- Closes the rear of a 60 mm servo motor, holds the fixed shaft bearing and carries the encoder.
- z = 0 is the joint with the frame, rearward positive.
- Frame: 60 mm fluted square, bore 55.5 mm, O-ring of 1 mm cord; M3 screws at radius 31 mm, at 32° and 58°, every 90°.
- Bearing 28 × 8 mm from z = -4.5 to 3.5, with a 1.2 mm circlip ahead of it. Load: 97 N radial, 208 N rearward.
- Encoder: seat at z = 5, 22 mm centring hole; M2 screws at radius 20.2 mm, at 90°, 210° and 330°, reaching z = 0.1; 2.5 mm dowels at 0° and 180°.
- Cover: bore 47.35 mm, face and 50 mm O-ring at z = 3.
- Earth tag: against z = -0.5 at radius 20 mm, 126°; M3 screw from behind.
- A live board lies ahead of z = -6.2, bore 35 mm.
- About 90 °C; 50,000 yearly.

The bearing and the encoder seat must stay true to each other, so one A380 die casting holds both, and its fits are turned.

- The bearing seat is 28.02 mm, which leaves room for a bond that does not squeeze the ring. Rearward thrust lands on a 1.5 mm shoulder: 208 N / (π × 28 × 1.5 mm²) = 1.6 MPa in shear.
- The boss is 33 mm across at its end, so it passes inside the live board's bore with about 0.9 mm to spare.
- The hollow round the boss leaves a web 4 mm thick under the encoder. Broad ribs deepen it to 5.5 mm at the three M2 threads, so the screws end inside metal. A fourth rib backs the earth tag.
- Dowel holes are reamed to 2.48 mm, because warm aluminium loosens its grip on steel and a loose dowel could drop onto the board.

The part in CadQuery (millimetres):

```python
"""Rear bracket. z = 0 is the joint face toward the frame."""

import math
import cadquery as cq

SQUARE = 60
BRACKET_Z = 72
COVER_Z = 75
RELIEF, RELIEF_R, EDGE_R = 10, 6.5, 2  # the corner flutes that clear the mounting bolts
SCREW_R, BRACKET_SCREW_ANGLE, COVER_SCREW_ANGLE = 31, 32, 58
M3_CLEAR = 3.4
LEAD = 0.3  # lead-in chamfer
FIT = 0.05
REGISTER_FIT = 0.02  # play of the brackets' spigots (g6) in the frame: they set the shaft square to the flange
BONDED_SEAT = 0.02
CAST_DRAFT, CORE_DRAFT = 2, 4  # degrees: die castings outside and inside
CAST_R = 1  # inside corners of the die castings
REAR_BEARING = (12, 28, 8, 17.1)
REAR_SEAT = REAR_BEARING[1] + BONDED_SEAT
REAR_BEARING_Z = 67.5
REAR_SEAT_Z = REAR_BEARING_Z + REAR_BEARING[2]
CIRCLIP_GROOVE = 29.4
CIRCLIP_SLOT = 1.3
REAR_REGISTER = 55.5
SPIGOT_H = 3.5
SPIGOT_WALL = 2.6
GROOVE_W = 1.4
GROOVE_DEPTH = 0.75
GROOVE_LAND = 1
REAR_BOSS_D, REAR_BOSS_Z, REAR_WEB_Z, REAR_HOLE = 33, 64.8, 73, 22
LAND_D, LAND_Z = 47, 77  # the encoder's seat, and the cover's spigot
PAD_W, PAD_Z = 7, 71.5
EARTH_R, EARTH_ANGLE, EARTH_SEAT_Z, EARTH_COUNTERBORE = 20, 126, 73.5, 6
HOLDER_SCREW_R, HOLDER_SCREW_ANGLE = 20.2, 90
DOWEL_D = 2.5
DOWEL_SEAT = DOWEL_D - 0.02  # reamed under size: the dowels stay tight in the warm aluminium, above the live connection board


def polar(radius, angle):
    return radius * math.cos(math.radians(angle)), radius * math.sin(math.radians(angle))


def circle_of(radius, count, first=0):
    return [polar(radius, first + 360 * k / count) for k in range(count)]


def lean(height, angle):
    return height * math.tan(math.radians(angle))


BRACKET_SCREWS = circle_of(SCREW_R, 4, BRACKET_SCREW_ANGLE)
COVER_SCREWS = circle_of(SCREW_R, 4, COVER_SCREW_ANGLE)
HOLDER_SCREWS = circle_of(HOLDER_SCREW_R, 3, HOLDER_SCREW_ANGLE)
DOWELS = circle_of(HOLDER_SCREW_R, 2)
EARTH_AT = polar(EARTH_R, EARTH_ANGLE)


def body_outline():
    """The fluted square of frame, brackets and cover."""
    flute = SQUARE / 2 - RELIEF
    return (
        cq.Sketch()
        .rect(SQUARE, SQUARE)
        .rarray(SQUARE, SQUARE, 2, 2)
        .rect(2 * RELIEF, 2 * RELIEF, mode="s")
        .reset()
        .vertices(">X or <X or >Y or <Y")
        .fillet(EDGE_R)
        .reset()
        .vertices(cq.selectors.BoxSelector((-flute - 1, -flute - 1, -1), (flute + 1, flute + 1, 1)))
        .fillet(RELIEF_R)
        .reset()
    )


def spigot_section(register, face, way):
    """Outside of a bracket's spigot from the joint face to its end, with O-ring groove and lead-in."""
    r, floor = (register - REGISTER_FIT) / 2, register / 2 - GROOVE_DEPTH
    steps = [(r, 0), (r, GROOVE_LAND), (floor, GROOVE_LAND), (floor, GROOVE_LAND + GROOVE_W), (r, GROOVE_LAND + GROOVE_W), (r, SPIGOT_H - LEAD), (r - LEAD, SPIGOT_H)]
    return [(radius, face + way * along) for radius, along in steps]


def rear_coring():
    """The ring-shaped hollow between spigot and bearing boss, as points of a half section."""
    boss, ring = REAR_BOSS_D / 2, REAR_REGISTER / 2 - SPIGOT_WALL
    return [(ring, -SPIGOT_H), (ring - lean(web + SPIGOT_H, CORE_DRAFT), web), (boss + lean(web - tip, CORE_DRAFT), web), (boss, tip)]


def rear_pad(x, y):
    """A broad rib across the hollow, under an encoder screw or the earth screw."""
    inner, outer = REAR_BOSS_D / 2 - 1, REAR_REGISTER / 2 - SPIGOT_WALL + 0.5
    height = REAR_WEB_Z - PAD_Z
    step = 2 * lean(height, CORE_DRAFT)
    middle = polar((inner + outer) / 2, math.degrees(math.atan2(y, x)))
    return (
        cq.Workplane(cq.Plane(origin=(*middle, web), xDir=(x, y, 0), normal=(0, 0, 1)))
        .rect(outer - inner, PAD_W)
        .workplane(offset=-height)
        .rect(outer - inner - step, PAD_W - step)
        .loft()
    )


rim, land, tip, floor, web = (z - BRACKET_Z for z in (COVER_Z, LAND_Z, REAR_BOSS_Z, REAR_SEAT_Z, REAR_WEB_Z))
seat, groove, hole, clip = REAR_SEAT / 2, CIRCLIP_GROOVE / 2, REAR_HOLE / 2, REAR_BEARING_Z - BRACKET_Z
spigot, inside = (LAND_D - FIT) / 2, REAR_REGISTER / 2 - 1

points = [
    (hole + LEAD, land), (spigot - LEAD, land), (spigot, land - LEAD), (spigot, rim), (inside, rim), (inside, 0),
    *spigot_section(REAR_REGISTER, 0, -1), *rear_coring(),
    (seat + LEAD, tip), (seat, tip + LEAD), (seat, clip - CIRCLIP_SLOT), (groove, clip - CIRCLIP_SLOT), (groove, clip), (seat, clip),
    (seat, floor), (hole, floor), (hole, land - LEAD)]
section = (
    cq.Sketch()
    .polygon([*points, points[0]])
    .vertices(cq.selectors.BoxSelector((0, web - 0.1, -1), (SQUARE, web + 0.1, 1)))
    .fillet(CAST_R)
    .reset()
)
core = cq.Workplane("XZ").placeSketch(section).revolve(360, (0, 0, 0), (0, 1, 0))

bracket = (
    cq.Workplane("XY")
    .placeSketch(body_outline())
    .extrude(rim, taper=CAST_DRAFT)
    .cut(cq.Workplane("XY").circle(inside).extrude(rim))
    .union(core)
)
for x, y in HOLDER_SCREWS + [EARTH_AT]:
    bracket = bracket.union(rear_pad(x, y))

result = (
    bracket.copyWorkplane(cq.Workplane("XY", origin=(0, 0, land)))
    .pushPoints(BRACKET_SCREWS + COVER_SCREWS)
    .hole(M3_CLEAR)
    .pushPoints(HOLDER_SCREWS)
    .hole(2)
    .pushPoints(DOWELS)
    .hole(DOWEL_SEAT)
    .pushPoints([EARTH_AT])
    .cboreHole(M3_CLEAR, EARTH_COUNTERBORE, LAND_Z - EARTH_SEAT_Z)
)
```
